Plastic film must be kept from creeping past a granulator's rotor to its shaft, so a replaceable liner on each end wall surrounds the lower half of a 360 mm disc that turns at 583 rpm between 3 and 22 mm from the wall. About the rotor's axis, a removable screen of 206 mm inside radius swings past from below and overlaps the liner's outside; the knife beds begin 207 mm out with their tops 10 mm below the axis, knife ends stop 21 mm from the wall, a chute wall hangs 217 mm out down to 14 mm above the axis, and the lid's own liner starts 21 mm above it. The rotor is lowered in from above, scrap rubs the liner constantly, and 50 are needed a year.

The rotor comes in from above, so a full ring is out. I make a half ring whose bore, 181.5 mm in radius, continues as straight sides to 20 mm above the axis. The disc drops in between them and then runs with 1.5 mm at its rim.

Outside, the radius is 203.5 mm. That leaves 2.5 mm to the shut screen. The screen's pivot lies 262 mm out and 115 mm below the axis, and as it swings, the outward bend at its hinged edge passes 204.8 mm from the axis. There 1.3 mm is left, so it still clears. Above the beds two ears reach out to 213 mm and close the corner to within 4 mm of the chute wall.

The plate is 19 mm S355, cut to outline and oiled, not painted, as paint would rub off at once. At this thickness it surrounds most of the disc's rim and still clears the knife ends by 2 mm.

Three countersunk M8 screws hold it, so it can be changed. Their heads are 18 mm across in a band 22 mm wide, and they sit flush where scrap would catch.

The part in CadQuery (millimetres):

```python
"""Wear ring."""

import math

import cadquery as cq

T19 = 19.05
DISC_D = 360
WEAR_BORE = DISC_D / 2 + 1.5
WEAR_SPLIT = 20
RING_U = 213  # the wear rings' ears stay clear of the rear chute wall's swing
SCREEN_R = 206
RING_R = SCREEN_R - 2.5  # the screen's ends lap the wear rings, and swing clear of them
SCREW_R = (WEAR_BORE + RING_R) / 2
RING_SCREWS = [
    (SCREW_R * math.cos(math.radians(a)), SCREW_R * math.sin(math.radians(a)))
    for a in (-15, -90, -165)
]
CLEAR = {6: 6.6, 8: 9, 10: 11, 12: 13.5, 16: 17.5, 20: 22}
SINK = 2.24

ring = (
    cq.Workplane("XY")
    .moveTo(RING_R, 0)
    .threePointArc((0, -RING_R), (-RING_R, 0))
    .lineTo(-RING_U, 0)
    .lineTo(-RING_U, WEAR_SPLIT)
    .lineTo(-WEAR_BORE, WEAR_SPLIT)
    .lineTo(-WEAR_BORE, 0)
    .threePointArc((0, -WEAR_BORE), (WEAR_BORE, 0))
    .lineTo(WEAR_BORE, WEAR_SPLIT)
    .lineTo(RING_U, WEAR_SPLIT)
    .lineTo(RING_U, 0)
    .close()
    .extrude(T19)
    .copyWorkplane(cq.Workplane("XY", origin=(0, 0, T19)))
    .pushPoints(RING_SCREWS)
    .cskHole(CLEAR[8], SINK * 8, 90)
)

result = ring
```
